This part carries the calf on an ankle exerciser and takes its actuator's 750 N along the calf through a bracket on M6 screws 230 and 262 mm above the ankle axis and 100 mm behind it. It turns about that axis on 14 mm bushes, between a 120 mm tray and stand cheeks 136 mm apart; 6 mm pins at 24 mm radius, 5° forward of plumb, lock it 38° and 95° back. Forward and up from the axis, each side takes 3.2 mm rivets at (31, 205), (31, 271), (-8, 50) and (-14, 96), 40 mm straps at (42, 240) and, heading 7.5° down, (27.5, 97), and an M4 cover screw at (-32, 268), with two more behind, 23 mm off centre; the right side takes a 20 mm switch at (-45, 244), for panels to 2.5 mm, and a flatted M12 socket at (-45, 217), and has an upright 10 × 5 mm slot at (0, 27) to sight the tray through. Weight counts; 3,000 a year.

One U of 3 mm sheet, open to the front, joins both pivots to the wall that takes the thrust. Aluminium keeps it light. 6061-T6 is strong but cracks in tight bends, so the rear corners have a 32 mm inside radius, over ten thicknesses. Two M6 screws bear on the wall with 375 / (6 × 3) = 21 MPa.

At 133 mm over its sides it leaves 1.5 mm to each cheek and 3.5 mm to the tray. The rear wall is kept only from 196 to 276 mm up, where bracket and cover need it; below, the sides narrow to ears of 32 mm radius, with a window in each.

It is laser-cut and folded. Bush seats and lock holes are then made in one jig, so that they line up across the part. The 6.5 mm lock holes leave a 16 mm web between them. The switch can't grip 3 mm, so its seat is spot-faced to 2.3 mm. Strap slots are 42 × 4 mm.

The model, in build123d:

```python
"""Calf shell."""

import math
from build123d import *

TILT_STOPS = (38, 95)  # lock holes: the calf's tilt back from upright, seated and lying
T = 3  # sheet
EAR_R = 32
INDEX_R, INDEX_ANGLE, INDEX_HOLE = 24, 5, 6.5  # plunger: from the axis, forward of plumb
BUSH_OD = 14
CALF_Y = 66.5
CALF_TOP, CALF_FRONT = 293, 50
HOOD_REAR, HOOD_LOW, HOOD_TOP, HOOD_R = -103, 196, 276, 32
CALF_WINDOW = (57, 160, 16.5)  # tip, top, half width at the top
SIGHT_SLOT = (27, 10, 5)  # middle, length, width
CRADLE_RIVETS = ((31, 205), (31, 271))
SLING_RIVETS = ((-8, 50), (-14, 96))
RIVET_HOLE = 3.3
COVER_SCREW_Z, COVER_SIDE_X, COVER_REAR_Y = 268, -32, 23
CLEVIS_SCREWS = (230, 262)
ROCKER_AT, SOCKET_AT = (-45, 244), (-45, 217)
ROCKER_HOLE, SOCKET_HOLE, SOCKET_FLATS = 20, 12.2, 11.2
ROCKER_SEAT, ROCKER_PANEL = 24, 2.3  # spot-faced, as the rocker's wings grip 2.5 at most
CALF_IN = CALF_Y - T
TRAY_Y = 60
SIDE_LINER_T, ANKLE_PAD_T = 4, 2
TRAY_IN = TRAY_Y - T
SLOT_L, SLOT_W = 42, 4
STRAPS = {
    "calf": dict(slot=(42, 240), way=0, wall=CALF_Y, inside=58.5, edge=(9, 8), arch=(45, 70), ring=-24, tail=(-102, -52), pad=(38, -10, 80)),
    "shin": dict(slot=(27.5, 97), way=-7.5, wall=CALF_Y, inside=60.5, edge=(9, 6), arch=(32, 88), ring=-2, tail=(-106, -54), pad=(23, 0, 70)),
    "instep": dict(slot=(16, -40), way=48, wall=TRAY_Y, inside=TRAY_IN - SIDE_LINER_T - ANKLE_PAD_T, edge=(47, 14), arch=(80, 62), ring=0, tail=(-83, 28)),
    "forefoot": dict(slot=(107, -50), way=80, wall=TRAY_Y, inside=TRAY_IN - SIDE_LINER_T, edge=(15, 8), arch=(46, 60), ring=-2, tail=(-86, -38), pad=(35, -10, 80)),
}


def polar(radius, angle, centre=(0, 0)):
    return centre[0] + radius * math.cos(math.radians(angle)), centre[1] + radius * math.sin(math.radians(angle))


def bearing_of(a, b):
    return math.degrees(math.atan2(b[1] - a[1], b[0] - a[0]))


def round_off(sketch, corners):
    """Fillets the vertex nearest to each (x, y, radius)."""
    for x, y, radius in corners:
        sketch = sketch.faces()[0].fillet_2d(radius, [sketch.vertices().sort_by_distance((x, y, 0))[0]])
    return sketch


def outline(*corners):
    """A polygon of (x, y) or (x, y, corner radius)."""
    points = [c[:2] for c in corners]
    if sum(a[0] * b[1] - a[1] * b[0] for a, b in zip(points, points[1:] + points[:1])) < 0:
        points.reverse()
    return round_off(Face(Wire.make_polygon(points)), [c for c in corners if len(c) > 2])


def band(thickness, *rolls):
    """A strip whose middle runs from the first point round each (x, y, radius) to the last; a positive radius turns left."""
    rolls = [(*r, 0)[:3] for r in rolls]
    headings = [bearing_of(a, b) - math.degrees(math.asin((b[2] - a[2]) / math.dist(a[:2], b[:2]))) for a, b in zip(rolls, rolls[1:])]
    edges, ends = [], []
    for side in (-thickness / 2, thickness / 2):
        for k, heading in enumerate(headings):
            a, b = rolls[k], rolls[k + 1]
            edges.append(Edge.make_line(polar(a[2] + side, heading - 90, a), polar(b[2] + side, heading - 90, b)))
            if k + 1 < len(headings):
                wrap = (headings[k + 1] - heading) % math.copysign(360, b[2])
                edges.append(Edge.make_three_point_arc(*[polar(b[2] + side, heading - 90 + wrap * f, b) for f in (0, 0.5, 1)]))
        ends.append((polar(side, headings[0] - 90, rolls[0]), polar(side, headings[-1] - 90, rolls[-1])))
    face = Face(Wire.combine(edges + [Edge.make_line(a, b) for a, b in zip(*ends)])[0])
    return face if face.normal_at().Z > 0 else -face


def channel(half, floor, top, thickness, radius):
    """A U about x = 0: outer half width, outer face of its floor, end of its legs, inside radius."""
    middle, x, y = radius + thickness / 2, half - thickness - radius, floor + thickness + radius
    return band(thickness, (-x - middle, top), (-x, y, middle), (x, y, middle), (x + middle, top))


def strap_slots(*names):
    with BuildSketch() as slots:
        for name in names:
            with Locations(STRAPS[name]["slot"]):
                SlotOverall(SLOT_L, SLOT_W, rotation=STRAPS[name]["way"] + 90)
    return slots.sketch


ALONG_CALF = Plane((0, 0, 0), x_dir=(0, -1, 0), z_dir=(0, 0, 1))  # a U drawn here opens forward


def calf_outline():
    with BuildSketch() as side:
        add(outline((-23, 0), (23, 0), (CALF_FRONT, 205, 100), (CALF_FRONT, CALF_TOP, 30), (-14, CALF_TOP, 10), (-37, HOOD_TOP, 8),
                    (HOOD_REAR - 1, HOOD_TOP), (HOOD_REAR - 1, HOOD_LOW), (-51, HOOD_LOW, 36)))
        Circle(EAR_R)
    return round_off(side.sketch, [(-26, 19, 3), (26, 19, 3)])


def calf_window():
    tip, top, half = CALF_WINDOW
    with BuildSketch() as window:
        add(outline((-5, tip, 4.4), (5, tip, 4.4), (half + 0.5, top, 4), (-half - 0.5, top, 4)))
    return window.sketch


def index_holes():
    return [polar(INDEX_R, INDEX_ANGLE - 90 - tilt) for tilt in TILT_STOPS]


spot_faced = True

with BuildPart() as shell:
    with BuildSketch(ALONG_CALF.offset(-2 * EAR_R)):
        add(channel(CALF_Y, HOOD_REAR, CALF_FRONT + 5, T, HOOD_R))
    extrude(amount=CALF_TOP + 3 * EAR_R)
    with BuildSketch(Plane.XZ):
        add(calf_outline())
        add(calf_window(), mode=Mode.SUBTRACT)
        add(strap_slots("calf", "shin"), mode=Mode.SUBTRACT)
        Circle(BUSH_OD / 2, mode=Mode.SUBTRACT)
        with Locations(*index_holes()):
            Circle(INDEX_HOLE / 2, mode=Mode.SUBTRACT)
        with Locations(*CRADLE_RIVETS, *SLING_RIVETS):
            Circle(RIVET_HOLE / 2, mode=Mode.SUBTRACT)
        with Locations((COVER_SIDE_X, COVER_SCREW_Z)):
            Circle(2.25, mode=Mode.SUBTRACT)
    extrude(amount=CALF_Y + 1, both=True, mode=Mode.INTERSECT)
    with BuildSketch(Plane.XZ):  # right side only
        with Locations(SOCKET_AT):
            Circle(SOCKET_HOLE / 2)
            Rectangle(SOCKET_FLATS, SOCKET_HOLE, mode=Mode.INTERSECT)
        with Locations(ROCKER_AT):
            Circle(ROCKER_HOLE / 2)
        with Locations((0, SIGHT_SLOT[0])):
            SlotOverall(*SIGHT_SLOT[1:], rotation=90)
    extrude(amount=CALF_Y, mode=Mode.SUBTRACT)
    if spot_faced:
        with BuildSketch(Plane.XZ.offset(CALF_IN + ROCKER_PANEL)):
            with Locations(ROCKER_AT):
                Circle(ROCKER_SEAT / 2)
        extrude(amount=T, mode=Mode.SUBTRACT)
    with BuildSketch(Plane.YZ.offset(HOOD_REAR)):
        with Locations(*[(0, z) for z in CLEVIS_SCREWS]):
            Circle(3.3)
        with Locations((-COVER_REAR_Y, COVER_SCREW_Z), (COVER_REAR_Y, COVER_SCREW_Z)):
            Circle(2.25)
    extrude(amount=T, mode=Mode.SUBTRACT)

result = shell.part
```
